A USB stick links curtain robots to the home Wi-Fi. This is its upper shell, with a push button for pairing. Datum: middle of the stick's underside; x toward the plug, z up.

- The ABS lower shell meets it at z 4.8, with an outline 80 × 26 mm and round ends. It has three pegs, 1.5 across, up to z 6.3 at (−5, −7.5), (12, −7.5) and (12, 7.5).
- A circuit board lies on that shell; its top is at z 3.5 and must be held down. Parts on it reach z 6.7.
- The pairing switch at (1, 7.5) is 2 high and clicks after 0.2 mm at 1 N.
- The plug, 12 × 4.5, leaves at x 21, centred on z 4.8. Beyond x 21, and 16.5 at the edges, a removable cap takes over.
- Never opened after assembly.
- 50,000 a year.

One moulded piece does three jobs here: lid, board clamp and button. ABS suits all three and welds to the lower shell, so a ridge 0.25 mm high runs round the rim as far as the cap's seam.

The walls are 1.4 mm and the top lies at z 9.6, which leaves 1.5 mm over the board's parts and 1.1 mm over the plug. The end wall at the cap's seam differs: it is 1.6 mm thick in the middle and 0.8 mm where the seam swings back to the edges. The plug passes through it with 0.1 mm to spare above and at each side. Three posts come down to z 3.5 and press the board onto the lower shell. Their 1.7 mm holes take the pegs and line up the two halves.

A separate button would need its own mould and a hand to fit it. Instead a keyhole-shaped slit, 0.6 mm wide, frees a tongue in the top. It has a 4 mm disc on a neck 1.6 mm wide. The wall there is thinned to 1 mm so that it bends easily. A pip under the disc ends 0.1 mm above the switch, so the switch is not held down at rest. The slit and the pip lie in the draw of a two-plate mould.

The part in build123d (millimetres):

```python
"""Dongle top."""

import math
from build123d import *

DRAFT = 0.6
PLAY = 0.2  # on the diameter, between a peg and its hole
WELD_H, WELD_W, WELD_TIP = 0.25, 0.5, 0.2  # the ridge of an ultrasonic weld: its height, and its width at root and tip
BOTH = (1, -1)
DONGLE_L, DONGLE_W, DONGLE_EDGE = 80, 26, 2.5
DONGLE_H, DONGLE_WALL = 9.6, 1.4
CAP_SEAM_X = 21
CAP_HORN_X = 16.5
CAP_HORN_Y = 8
KEY_AT, KEY_D, KEY_NECK_W, KEY_L, KEY_SLOT = (2, 7.5), 4, 1.6, 5.5, 0.6
KEY_PIP, KEY_PATCH = (KEY_AT[0] - 1, KEY_AT[1]), (10.8, 5.8)  # the switch lies under the tongue's tip, and the wall is thinned round it
USB_A_W = 12
USB_A_H = 4.5
DONGLE_BOARD_Z = 2.5
DONGLE_PEGS = ((-5, -7.5), (12, -7.5), (12, 7.5))
DONGLE_POST_D = 4
DONGLE_PEG_D = 1.5
THIN_BOARD_T, CLICK_H, PIP_D, PIP_GAP, KEY_T = 1, 2, 1.6, 0.1, 1  # thickness of the board, height of the Alps SKRK switch (1 N, 0.2 of travel), the pip and its gap, thickness of the bending tongue


def spread(length):
    """How much a drafted feature widens over that length."""
    return 2 * length * math.tan(math.radians(DRAFT))


def post(tip, way, d, length):
    """A drafted boss or core pin: d across at its tip, and wider along way."""
    return Solid.make_cone(d / 2, (d + spread(length)) / 2, length, Plane(tip, z_dir=way))


def rib(tip, way, size, length):
    """A drafted rib or pocket: size at its tip (the other two axes, in the order x, y, z), and wider along way."""
    root = Plane(Vector(tip) + Vector(way) * length, x_dir=(0, 1, 0) if way[0] else (1, 0, 0), z_dir=-Vector(way))
    return Solid.extrude_taper(Face.make_rect(*(side + spread(length) for side in size), root), root.z_dir * length, DRAFT)


def dongle_half(inset, side):
    """The dongle's body, or the room in it, above (1) or below (-1) its seam."""
    with BuildPart() as half:
        with BuildSketch(Plane.XY.offset(DONGLE_H / 2)):
            SlotOverall(DONGLE_L - 2 * inset, DONGLE_W - 2 * inset)
        extrude(amount=side * (DONGLE_H / 2 - inset), taper=DRAFT)
        fillet(half.edges().group_by(Axis.Z)[-1 if side > 0 else 0], DONGLE_EDGE - inset)
    return half.part


def cap_side(shift):
    """All on the cap's side of its seam, which swings back to a horn at each edge."""
    edge, x, horn = DONGLE_W / 2 + 0.2, CAP_SEAM_X + shift, CAP_HORN_X + shift
    with BuildPart() as beyond:
        with BuildSketch(Plane.XY.offset(-1)):
            with BuildLine():
                for s in BOTH:
                    Bezier((x, s * CAP_HORN_Y), (x, s * (CAP_HORN_Y + 2.5)), (horn, s * (edge - 3)), (horn, s * edge))
                Line((x, -CAP_HORN_Y), (x, CAP_HORN_Y))
                Polyline((horn, edge), (DONGLE_L, edge), (DONGLE_L, -edge), (horn, -edge))
            make_face()
        extrude(amount=DONGLE_H + 2)
    return beyond.part


def dongle_shell(side):
    with BuildPart() as room:
        add(dongle_half(DONGLE_WALL, side))
        add(cap_side(-DONGLE_WALL - 0.2), mode=Mode.SUBTRACT)
    with BuildPart() as shell:
        add(dongle_half(0, side))
        add([cap_side(0), room.part], mode=Mode.SUBTRACT)
        with Locations((CAP_SEAM_X, 0, DONGLE_H / 2)):
            Box(6, USB_A_W + 0.2, USB_A_H + 0.2, mode=Mode.SUBTRACT)
    return shell.part


board = DONGLE_BOARD_Z + THIN_BOARD_T
with BuildPart() as ridge:
    for edge, mode in ((-1, Mode.ADD), (1, Mode.SUBTRACT)):
        for z, width in ((DONGLE_H / 2, WELD_W), (DONGLE_H / 2 - WELD_H, WELD_TIP)):
            with BuildSketch(Plane.XY.offset(z)):
                SlotOverall(DONGLE_L - DONGLE_WALL - edge * width, DONGLE_W - DONGLE_WALL - edge * width)
        loft(ruled=True, mode=mode)
    split(bisect_by=Plane.YZ.offset(CAP_HORN_X - 0.5), keep=Keep.BOTTOM)
with BuildPart() as top:
    add(dongle_shell(1))
    add(ridge.part)
    add(rib((KEY_AT[0] + KEY_D / 2 + 0.4, KEY_AT[1], DONGLE_H - KEY_T), (0, 0, -1), KEY_PATCH, DONGLE_WALL), mode=Mode.SUBTRACT)
    add([post((x, y, board), (0, 0, 1), DONGLE_POST_D, DONGLE_H - 1 - board) for x, y in DONGLE_PEGS])
    add([post((x, y, DONGLE_H - DONGLE_WALL), (0, 0, -1), DONGLE_PEG_D + PLAY, DONGLE_H) for x, y in DONGLE_PEGS], mode=Mode.SUBTRACT)
    with BuildSketch(Plane.XY.offset(DONGLE_H)):  # keyhole slit round the button's tongue
        with Locations(KEY_AT):
            Circle(KEY_D / 2 + KEY_SLOT)
            Rectangle(KEY_L, KEY_NECK_W + 2 * KEY_SLOT, align=(Align.MIN, Align.CENTER))
            Circle(KEY_D / 2, mode=Mode.SUBTRACT)
            Rectangle(KEY_L, KEY_NECK_W, align=(Align.MIN, Align.CENTER), mode=Mode.SUBTRACT)
    extrude(amount=-DONGLE_WALL - 0.2, mode=Mode.SUBTRACT)
    add(post((*KEY_PIP, board + CLICK_H + PIP_GAP), (0, 0, 1), PIP_D, DONGLE_H - board - CLICK_H - 0.8))

result = top.part
```
